Where a drone's tail boom enters the chassis, a gap on each side has to be shut against rain and dust.

Each gap is 1 mm wide, between the flat flank of the boom's metal root and a flat plastic strip beside it. Both faces are upright and run 11.5 mm along the boom. Above and below, two plates 20 mm apart close the gap. The boom is slid in lengthwise after the strip is in place, and can be drawn out again for repair, so whatever fills the gap must stay on the strip and let the root pass. It carries no load.

400 a year.

Nothing rigid would seal a 1 mm gap between two bonded and screwed assemblies, so I fill it with a foam pad 1.5 mm thick. Fitted, it is squeezed to 1 mm, a third, which takes up errors in both faces.

The pad is 21 mm high, 1 mm more than the distance between the plates, so that they press it by 0.5 mm at each end. A pad of just 20 mm would touch them without any squeeze: cut 0.2 mm short, it would leave a slit of 0.2 mm for rain. It is 9 mm long, which leaves about 1 mm at each end of the 11.5 mm overlap. Its edges stay off the corners of the root.

Self-adhesive closed-cell sheet sticks to the plastic strip and doesn't soak up water. Only 0.5 mm of squeeze has to be overcome as the boom slides past. The pad is laser-cut, with 0.5 mm corners, and needs no tool of its own.

The part in CadQuery (millimetres):

```python
"""Root seal, drawn flat and unsqueezed: x runs along the boom, y from plate to plate, and z through its thickness."""

import cadquery as cq

TUBE = 20
ROOT_SEAL = (9, 1.5, 1)
END_SQUEEZE = 0.5  # each plate presses the pad's end by this

seal = (
    cq.Workplane("XY")
    .rect(ROOT_SEAL[0], TUBE + 2 * END_SQUEEZE)
    .extrude(ROOT_SEAL[1])
    .edges("|Z")
    .fillet(0.5)
)

result = seal
```
